Round the 304.8 mm edge of a slicer's knife, hands need a fixed shield, with no gap over 5 mm. Positions are from the knife's axis and edge plane, angles counter-clockwise from the cutting stroke's direction, seen from the food's side. Food is cut between 127° and 229°, where a separate plate closes the edge; a sharpening stone needs 71° to 93°, under the sharpener's hood. The hood's front wall closes the edge from 72° to 108° and reaches 3 mm behind the plane; a honing stone works there too. The base offers a flat seat 52.2 mm behind the plane, milled to a round outline 154 mm wide and drawn out 20 mm downward, of which the base's rounded edges leave about 143 mm of width at the axis and 68 mm of height above it, with a gasket of the milled form, 140 mm wide and 1.5 mm thick, and M5 threads at (±46, 46) and (±62, -26); an 84 mm hub neck turns through the middle. The sharpener stands on a 12 mm post, 33 mm behind the plane and straight above the axis, keyed by a 4 mm cross pin and held by an M6 screw. A 4.6 mm pin on the knife's cover locates at 63°, radius 161.5 mm. Hands may lean on it with 100 N. It gets wet; 1,500 a year.

Ring, spokes and sharpener socket have to hold their places to each other, so they are one gravity die casting in A356, with a clear food-grade coat.

The rim runs from 154 to 165 mm radius and ends 1.2 mm in front of the edge. Its drafted inside leaves 1.9 mm at the edge. It is cut away over the two working arcs, and lower behind the hood. A notch 5.2 mm wide takes the cover's pin.

Four spokes lead back in a shallow bowl to a 7 mm pad. The pad's milled face squeezes the gasket from 1.5 to 1.2 mm, and its 86 mm opening clears the neck by 1 mm. With a flat pad no metal would stop the squeeze at 1.2 mm: the ring's place would hang on how hard four screws press the rubber, and they would slacken as it settles. So a land 3 mm wide runs round the pad outside the gasket, 1.2 mm proud of the milled face. It bears on the seat at both upper corners and round the bottom; the base's rounded edges leave it free at the top and beside the axis. The gasket's band is up to 13 mm wide, so the squeeze drives rubber out by 0.3 x 13 / 2 / 1.2 = 1.6 mm a side, and the land keeps 1.7 mm off it. A 10 mm notch at the land's lowest point lets wash water out. The casting has 1.5 mm of stock on the land and 2.7 mm on the face within it. A 100 N push at the edge plane loads the screw rows, 72 mm apart, with 100 x 52.2 / 72 = 72.5 N.

The socket is a block with a reamed 12 mm bore. A 4.1 mm slot across its top keys the cross pin in either of two positions, half a turn apart.

The model, in CadQuery:

```python
"""Ring guard."""

import cadquery as cq
from math import cos, radians, sin, tan

DRAFT, STOCK = 1.5, 1.5  # of the castings; stock lies on their machined faces
POINT = 0.3  # a drill's point, per diameter
TOWER_FACE = -51
PAD_R = 75
PAD_DROP = 20
GASKET_SEAT = TOWER_FACE - 1.2  # the pad's land bears on it, and stops the gasket's squeeze
LAND_IN = 71.7  # the gasket's 70, and room for the rubber that is squeezed out
NECK_D = 84
GUARD_IN, GUARD_OUT, GUARD_T, GUARD_BACK, GUARD_FRONT = 154, 165, 7, -14, 1.2  # the ring stands in front of the edge
GUARD_GAPS, SPOKES = [(71, 93), (127, 229)], [(63, 24), (117, 24), (243, 18), (320, 18)]  # degrees from +X, the cutting stroke's direction; widths
GUARD_SCREWS = [(-46, 46), (46, 46), (-62, -26), (62, -26)]
EAR_ANGLE = SPOKES[0][0]
EAR_R = 161.5
PIVOT_N = -33
SOCKET_V = (92, 140)
LOCK_V = 126
SOCKET_SLOT = (4.1, 8)


def polar(r, angle):
    return r * cos(radians(angle)), r * sin(radians(angle))


def turned(outside, bore=None):
    bore = bore or [(0, outside[0][1]), (0, outside[-1][1])]
    return cq.Workplane("XZ").polyline([(d / 2, z) for d, z in outside + bore[::-1]]).close().revolve()


GUARD_FACE, SPOKE_BACK = TOWER_FACE + GUARD_T, TOWER_FACE + 1


def bowl(r, floor):
    section = (
        cq.Sketch()
        .polygon([(0, floor), (r - 13, floor), (r - 1, floor + 12), (r, GUARD_BACK), (0, GUARD_BACK), (0, floor)])
        .vertices(cq.selectors.BoxSelector((100, floor - 1, -1), (200, GUARD_BACK - 1, 1)))
        .fillet(10)
    )
    return cq.Workplane("XZ").placeSketch(section).revolve()


def guard_spokes():
    """Drawn upward from their wide side, then turned over."""
    spokes = (  # the web under the sharpener
        cq.Workplane("XY")
        .polyline([(-25, 50), (25, 50), (70, SOCKET_V[1] + 3), (-70, SOCKET_V[1] + 3)])
        .close()
        .extrude(40, taper=3)
    )
    for angle, wide in SPOKES:
        spoke = cq.Workplane("XY").center(90, 0).rect(180, wide + 3).extrude(40, taper=3)
        spokes = spokes.union(spoke.rotate((0, 0, 0), (0, 0, 1), angle))
    return spokes.mirror("XY").translate((0, 0, GUARD_BACK))


def ring_gap(n, start, end, high=20, taper=2):
    """A sector whose sides open toward the front."""
    x, y = polar(-high * tan(radians(taper)) / sin(radians((end - start) / 2)), (start + end) / 2)
    corners = [(0, 0), polar(400, start), polar(400, end)]
    return (
        cq.Workplane("XY", origin=(0, 0, n))
        .polyline(corners)
        .close()
        .workplane(offset=high)
        .polyline([(u + x, v + y) for u, v in corners])
        .close()
        .loft()
    )


def ring_guard_casting():
    outside = [(2 * GUARD_OUT, GUARD_BACK), (2 * GUARD_OUT - 0.7, GUARD_FRONT - 1.5), (2 * GUARD_OUT - 4, GUARD_FRONT)]
    inside = [(2 * GUARD_IN, GUARD_BACK), (2 * GUARD_IN + 0.7, 0.2), (2 * GUARD_IN + 3.5, GUARD_FRONT)]
    behind_hood = (GUARD_GAPS[0][0] + 1, 180 - GUARD_GAPS[0][0])  # there the ring is lower, for the hood's wall and the honing stone
    rim = turned(outside, inside)
    for n, (start, end) in (*((GUARD_BACK, gap) for gap in GUARD_GAPS), (-5.5, behind_hood)):  # for the stones, and where the knife cuts
        rim = rim.cut(ring_gap(n, start, end))

    ear_start, ear_end = EAR_R - 3.5, 180
    wider = 2 * 10 * tan(radians(2))
    ear = (  # for the cover knob's tip
        cq.Workplane("XY", origin=((ear_start + ear_end) / 2, 0, -6))
        .rect(ear_end - ear_start, 5.2)
        .workplane(offset=10)
        .rect(ear_end - ear_start + wider, 5.2 + wider)
        .loft()
        .rotate((0, 0, 0), (0, 0, 1), EAR_ANGLE)
    )
    rim = rim.cut(ear)

    hub = (  # a circle about the knife's axis, drawn out downward
        cq.Workplane("XY", origin=(0, -PAD_DROP / 2, GASKET_SEAT - STOCK))
        .slot2D(PAD_DROP + 2 * (PAD_R - 0.3), 2 * (PAD_R - 0.3), 90)
        .workplane(offset=GUARD_FACE - GASKET_SEAT + STOCK)
        .slot2D(PAD_DROP + 2 * PAD_R, 2 * PAD_R, 90)
        .loft()
    )
    socket = (  # the sharpener's socket
        cq.Workplane("XY", origin=(0, sum(SOCKET_V) / 2, GUARD_FACE))
        .rect(26, SOCKET_V[1] - SOCKET_V[0])
        .extrude(22, taper=DRAFT)
        .edges("not(<Z or >Z)")
        .fillet(4)
    )
    return (
        guard_spokes()
        .intersect(bowl(GUARD_OUT, SPOKE_BACK))
        .cut(bowl(GUARD_IN, GUARD_FACE))
        .union(hub)
        .cut(turned([(NECK_D + 3, GASKET_SEAT - STOCK), (NECK_D + 2, GUARD_FACE)]))
        .union(socket)
        .union(rim)
    )


stock = cq.Workplane("XY", origin=(0, 0, GASKET_SEAT - 5)).box(400, 400, 10)
# the milled face that presses the gasket, inside the land
gasket_face = cq.Workplane("XY", origin=(0, -PAD_DROP / 2, TOWER_FACE)).slot2D(PAD_DROP + 2 * LAND_IN, 2 * LAND_IN, 90).extrude(-10)
# a notch through the land's lowest point, for wash water
drain = cq.Workplane("XY", origin=(0, -PAD_DROP - PAD_R, TOWER_FACE)).rect(10, 10).extrude(-10)
slot = cq.Workplane("XY", origin=(0, SOCKET_V[1], PIVOT_N)).box(30, 2 * SOCKET_SLOT[1], SOCKET_SLOT[0])

# drilled 11.8, reamed 12, countersunk 16
socket_hole = (
    cq.Workplane("XY", origin=(0, SOCKET_V[1], PIVOT_N))
    .polyline([(0, 1), (9, 1), (6, -2), (6, -41.5), (5.9, -41.5), (5.9, -42), (0, -42 - POINT * 11.8)])
    .close()
    .revolve()
)
# M6, into the socket's bore
lock_hole = cq.Workplane("XY", origin=(0, LOCK_V, SPOKE_BACK)).circle(3).extrude(14)

guard = ring_guard_casting().cut(stock).cut(gasket_face).cut(drain).cut(slot).cut(socket_hole).cut(lock_hole)
guard = (
    guard.copyWorkplane(cq.Workplane("XY", origin=(0, 0, GUARD_FACE)))
    .pushPoints(GUARD_SCREWS)
    .cskHole(5.5, 11.2, 90, depth=8)
)

result = guard
```
